- Turns the hollow shaft of a robot's shoulder or neck, and carries the pin that limits its travel.
- Datum: end face of the shaft bearing's inner ring; distances run along the shaft, away from the bearing.
- Bearing: 6904, 20 × 37 × 9 mm. What bears on its inner ring may be 25 mm across.
- Shaft: 20 mm, with a 6 × 4 × 14 mm low key from 1.5 to 15.5 mm. An M20 × 1 nut can clamp from 15 mm on.
- Pinion: steel, 20 teeth, module 1.5, 20 degrees, at 45 mm centres, from 5.5 to 16.5 mm.
- Fixed stop ring: 0.5 to 2.8 mm, 33 mm bore at its lug, which reaches out to 22.5 mm radius. Screw heads on a 54 mm circle stand up to 5.0 mm.
- The stop pin is a 5 × 14 mm dowel at 19.5 mm radius, opposite the key.
- Torque: 3.7 N m lasting, 14.8 N m at stall.
- 180 a year.

Centres of 45 mm and module 1.5 make 60 teeth together, so this wheel has 40. At stall the tooth force is 14.8 / 0.03 = 493 N. Over a 10 mm face the root sees 493 / (10 × 1.5 × 0.39) = 84 MPa, which brass bar carries easily. Brass also turns and hobs fast and runs well on a steel pinion.

The toothed disc runs from 6 to 16 mm, 1 mm clear of the screw heads. A 31 mm hub passes through the stop ring with 1 mm to spare all round and leaves 3.5 mm of metal over the keyway's corners. It ends in a 25 mm face that touches only the bearing's inner ring. The nut clamps wheel and ring together.

The bore is 20.03 mm, so the wheel slides on and the key drives it. The pin's hole is reamed to 4.98 mm for a press fit. The dowel stands 5 mm out of the disc, into the path of the lug.

CAD program (CadQuery, mm):

```python
"""Gear. The brief's datum lies at z = -2.5, and its distances run toward -z."""

import math
import cadquery as cq

PIVOT_BEARING = (20, 37, 9)
HOUSING_Z = (-2.5, 40)
MODULE = 1.5
GEAR_TEETH = 40
BACKLASH = 0.12
GEAR_Z = (-18.5, -8.5)
GEAR_HUB = 31
ABUTMENT = 25  # what bears on the inner rings
KEY_W = 6
KEY_Z = (-18, -4)
KEYWAY = 11.6
STOP_PIN = (5, 14)
STOP_PIN_R = 19.5
SEAT_PRESS = 0.02


def spur_teeth(teeth, z):
    """Involute teeth of 20 degrees, the first one on +x."""
    pitch, angle = MODULE * teeth / 2, math.radians(20)
    base, root, tip = pitch * math.cos(angle), pitch - 1.25 * MODULE, pitch + MODULE
    involute = lambda r: math.tan(a := math.acos(min(base / r, 1))) - a
    half = lambda r: (math.pi * MODULE / 2 - BACKLASH) / 2 / pitch + involute(pitch) - involute(r)
    radii = [root + (tip - root) * k / 4 for k in range(5)]
    at = lambda r, a: (r * math.cos(a), r * math.sin(a))
    outline = cq.Workplane("XY", origin=(0, 0, z[0])).moveTo(*at(root, -half(root)))
    for turn in (2 * math.pi * k / teeth for k in range(teeth)):
        up, down = [at(r, turn - half(r)) for r in radii], [at(r, turn + half(r)) for r in radii[::-1]]
        outline = (
            outline.spline(up[1:], includeCurrent=True)
            .threePointArc(at(tip, turn), down[0])
            .spline(down[1:], includeCurrent=True)
            .threePointArc(at(root, turn + math.pi / teeth), at(root, turn + 2 * math.pi / teeth - half(root)))
        )
    return outline.close().extrude(z[1] - z[0])


GEAR_BORE = PIVOT_BEARING[0] + 0.03

hub = (
    cq.Workplane("XY", origin=(0, 0, GEAR_Z[1]))
    .circle(GEAR_HUB / 2)
    .extrude(KEY_Z[1] - GEAR_Z[1])
    .faces(">Z")
    .workplane()
    .circle(ABUTMENT / 2)
    .extrude(HOUSING_Z[0] - KEY_Z[1])
)

result = (
    spur_teeth(GEAR_TEETH, GEAR_Z)
    .union(hub)
    .faces(">Z")
    .workplane(origin=(0, 0, 0))
    .hole(GEAR_BORE)
    .faces(">Z")
    .edges(cq.selectors.RadiusNthSelector(0))
    .chamfer(0.3)
    .faces(">Z")
    .workplane(origin=(0, 0, 0))
    .moveTo(KEYWAY / 2, 0)
    .rect(KEYWAY, KEY_W)
    .cutThruAll()
    .faces(">Z")
    .workplane(origin=(0, 0, 0))
    .pushPoints([(-STOP_PIN_R, 0)])
    .hole(STOP_PIN[0] - SEAT_PRESS)
)
```
